The soft front hoop of a field robot is made in two halves, and this piece joins them in the middle. Each half is a 20 mm aluminium tube in foam of 52 mm outside diameter; the tubes' axes meet at the datum, each leaning 7 degrees forward from straight across, with the tubes ending 3 mm and the foam 19 mm from it. The foam can be stretched over 28 mm as far as 46 mm out. A push of 100 N in front bends the joint with up to 28 N m, legs and posts may rub along it, and it stays outdoors; 150 a year.

Two bores at 166 degrees to each other would be awkward to machine, and 150 a year don't pay for a mould, so I sinter it from PA12 powder.

Each arm is a sleeve, 28 mm across and 45 long, with a 20.5 mm bore 42 mm deep. The 0.5 mm of play leaves room for glue. Outside the thick middle the sleeve has a section modulus of about 1.5 cm³, so 28 N m gives 18 MPa, well under what PA12 bears, even if the tube inside didn't help.

The foam is drawn over the sleeves and covers them, so only the middle shows. There the body is 46 mm across and 18 mm long on each side, with a ring of 50 mm round the joint. Both stay under the foam's 52 mm, so a broad, flat thing that rubs along the hoop's front meets foam first. But the foam leaves a gap of 31 mm there, with the ring only 3 mm deep in it: a round post under about 80 mm across touches the ring, and so does a leg that squeezes the foam. Such a leg also strikes the ends of the body, 3 mm under the foam's outside. Behind, where the tubes lean away, the ring stands 1.5 mm proud of the foam. Square edges would scrape there, so those of the ring and of the body's two ends are all rounded to 1 mm. In front the ring's edges stand only 1.3 mm above the body, which leaves no room for much more.

The part in build123d (millimetres):

```python
"""Hoop coupling."""

import math
from build123d import *

HOOP_TURN = 97
PIPE_D = 20
FOAM_D = 52
COUPLING_L = 36
PIPE_PLAY, COUPLING_D, COUPLING_REACH = 0.5, 28, 45  # the coupling's sleeves lie under the foam
UP = (Align.CENTER, Align.CENTER, Align.MIN)
DOWN = (Align.CENTER, Align.CENTER, Align.MAX)


def sin(a):
    return math.sin(math.radians(a))


def cos(a):
    return math.cos(math.radians(a))


def facing(at, way):
    """A place at a point, with its z along a direction."""
    return Plane(origin=at, z_dir=way).location


def holes(places, d, depth):
    """Plain holes, from each place against its z."""
    with Locations(*places):
        Cylinder(d / 2, depth, align=DOWN, mode=Mode.SUBTRACT)


def posts(places, d, height, mode=Mode.ADD):
    """Round bosses, from each place along its z."""
    with Locations(*places):
        Cylinder(d / 2, height, align=UP, mode=mode)


HOOP_WAY = Vector(cos(HOOP_TURN), -sin(HOOP_TURN))
COUPLING_STOP = 3
EDGE_R = 1  # where legs and posts can touch, between the foams
COUPLING_ARMS = [facing((0, 0, 0), (-HOOP_WAY.X, -side * HOOP_WAY.Y, 0)) for side in (-1, 1)]

with BuildPart() as coupling:
    with Locations(*COUPLING_ARMS):
        Cylinder(FOAM_D / 2 - 3, COUPLING_L / 2, align=UP)
        Cylinder(COUPLING_D / 2, COUPLING_REACH, align=UP)
    posts([facing((0, -4, 0), (0, 1, 0))], FOAM_D - 2, 8)
    holes([p * Pos(0, 0, COUPLING_REACH) for p in COUPLING_ARMS], PIPE_D + PIPE_PLAY, COUPLING_REACH - COUPLING_STOP)
    # The ring's two edges and the body's two ends are the only circles wider than the sleeves.
    fillet([e for e in coupling.edges().filter_by(GeomType.CIRCLE) if 2 * e.radius > COUPLING_D + 1], EDGE_R)

result = coupling.part
```
